This propeller turns clockwise, seen from above, on a small ducted quadcopter, and must lift at least 31 g at 55,000 rpm on 2.1 mN m. Heights count from the motor's seat, a 2.6 mm boss; the plain 1.0 mm shaft rises 3.8 mm above it, and the motor's 10.5 mm bell ends 1.4 mm below. The surrounding ring's bore is 32.3 mm at 0.4 mm under the seat and curves out to 36.3 mm at 4.1 mm above. Owners change propellers by hand, blades strike furniture, and the air may be damp. The craft uses two of this hand, 20,000 a year.

Blades that strike furniture should bend, so the propeller is moulded in nylon. Nylon swells when damp, and a diameter of 31 mm leaves about 1.1 mm to the ring.

Four blades twist from about 40 degrees at the hub to 13 at the tip, at an even thickness of about 0.7 mm. Spinning loads an even blade with roughly 1130 x 5760² x (0.0155² - 0.0036²) / 2 = 4 MPa, which nylon carries easily. The lift is a calculation still to be measured.

The hub, 7.1 mm across and 4.7 mm high, is cored from below to a 0.7 mm wall, with four ribs to a central sleeve. That avoids a thick lump that would sink.

A plain shaft leaves only friction. Three flats guide it on a 1.01 mm circle, then grip its last 1.5 mm on 0.92 mm. About 20 N fits it or levers it off, and at 0.5 mm radius holds 10 mN m against 2.1.

The model, in CadQuery:

```python
"""Propeller CW."""

import math
import cadquery as cq

PROP_D, BLADES = 31, 4
HUB_D, HUB_H, HUB_EDGE, HUB_WALL = 7.1, 4.7, 0.8, 0.7
HUB_DIMPLE_D, HUB_DIMPLE = 2.2, 0.2
SLEEVE_D, PROP_BORE, HUB_RIB = 2.6, 1.1, 0.65
PROP_GUIDE, PROP_GRIP, GRIP_FROM, GRIP_RAMP = 1.01, 0.92, 2.2, 0.3  # the circles that touch the bore's three flats
AEROFOIL = [(0, 0.15), (0, 0.75), (0.1, 0.85), (0.5, 1), (0.9, 0.8), (1, 0.7), (1, 0.15)]  # share of the chord, share of the thickness
BLADE = [  # station, leading edge (y, z), trailing edge (y, z), camber, thickness
    (2.6, -1.6, 3.6, 1.9, 0.3, 0.2, 0.95),
    (5.8, -2.7, 3.7, 2.0, 0.5, 0.35, 0.85),
    (9.0, -3.3, 3.7, 2.1, 0.9, 0.4, 0.8),
    (12.4, -2.7, 3.4, 2.4, 1.5, 0.35, 0.75),
    (15.8, -1.8, 3.0, 2.5, 2.1, 0.25, 0.7),
]


def camber_point(row, share):
    """A point of a section's camber line, from the leading edge (0) to the trailing edge (1)."""
    x, y0, z0, y1, z1, camber, _ = row
    rise = camber * math.hypot(y1 - y0, z1 - z0) / (y1 - y0)
    return cq.Vector(x, y0 + share * (y1 - y0), z0 + share * (z1 - z0) + 4 * share * (1 - share) * rise)


def blade_section(row):
    """An aerofoil with a round nose and tail, each with a narrow land for the mould's parting."""
    upper, lower = (
        [camber_point(row, share) + cq.Vector(0, 0, side * k * row[-1] / 2) for share, k in AEROFOIL]
        for side in (1, -1)
    )
    edges = []
    for this, other in ((upper, lower), (lower[::-1], upper[::-1])):
        edges += [
            cq.Edge.makeBezier(this[:3]),
            cq.Edge.makeSpline(this[2:5], parameters=[0, 1, 2]),
            cq.Edge.makeBezier(this[4:]),
            cq.Edge.makeLine(this[-1], other[-1]),
        ]
    return cq.Wire.assembleEdges(edges)


def bore_section(z, d):
    """A triangle around a circle of diameter d, with a corner on +x."""
    corners = [(d * math.cos(a), d * math.sin(a), z) for a in (0, 2 * math.pi / 3, 4 * math.pi / 3)]
    return cq.Wire.makePolygon([cq.Vector(*corner) for corner in corners], close=True)


def hub_hollow():
    """The room under the hub's roof: four pockets between sleeve, ribs and wall."""
    room = cq.Solid.makeCone(HUB_D / 2 - HUB_WALL, HUB_D / 2 - HUB_WALL - 0.1, HUB_H - HUB_WALL - 0.1)
    sleeve = cq.Solid.makeCone(SLEEVE_D / 2, SLEEVE_D / 2 + 0.1, HUB_H)
    return (
        cq.Workplane(obj=room)
        .cut(sleeve)
        .cut(cq.Workplane("XY").rect(HUB_D, HUB_RIB).extrude(HUB_H, taper=-1))
        .cut(cq.Workplane("XY").rect(HUB_RIB, HUB_D).extrude(HUB_H, taper=-1))
    )


def make_propeller_cw():
    """Turns clockwise, seen from above. Three flats in the bore guide the 1 mm shaft, and grip only its last 1.5 mm:
    tighter than a mould's scatter, yet some 20 N puts it on or takes it off."""
    disc = cq.Workplane("XY").circle(PROP_D / 2).extrude(2 * HUB_H, both=True).rotate((0, 0, 0), (0, 0, 1), 180)
    blade = cq.Workplane(obj=cq.Solid.makeLoft([blade_section(row) for row in BLADE])).intersect(disc)

    flats = ((0, PROP_GUIDE), (GRIP_FROM - GRIP_RAMP, PROP_GUIDE), (GRIP_FROM, PROP_GRIP), (HUB_H, PROP_GRIP))
    bore = cq.Workplane(obj=cq.Solid.makeLoft([bore_section(z, d) for z, d in flats], True)).intersect(
        cq.Workplane("XY").circle(PROP_BORE / 2).extrude(HUB_H)
    )

    propeller = (
        cq.Workplane(obj=cq.Solid.makeCone(HUB_D / 2, HUB_D / 2 - 0.08, HUB_H))
        .rotate((0, 0, 0), (0, 0, 1), 45)
        .edges(">Z")
        .fillet(HUB_EDGE)
    )
    for i in range(BLADES):
        propeller = propeller.union(blade.rotate((0, 0, 0), (0, 0, 1), i * 360 / BLADES))

    lead_in = cq.Solid.makeCone(PROP_GUIDE / 2 + 0.25, PROP_GUIDE / 2 - 0.05, 0.3)
    dimple = cq.Solid.makeCone(
        HUB_DIMPLE_D / 2 - HUB_DIMPLE, HUB_DIMPLE_D / 2, HUB_DIMPLE, pnt=cq.Vector(0, 0, HUB_H - HUB_DIMPLE)
    )
    return propeller.cut(hub_hollow()).cut(bore).cut(lead_in).cut(dimple)


result = make_propeller_cw()
```
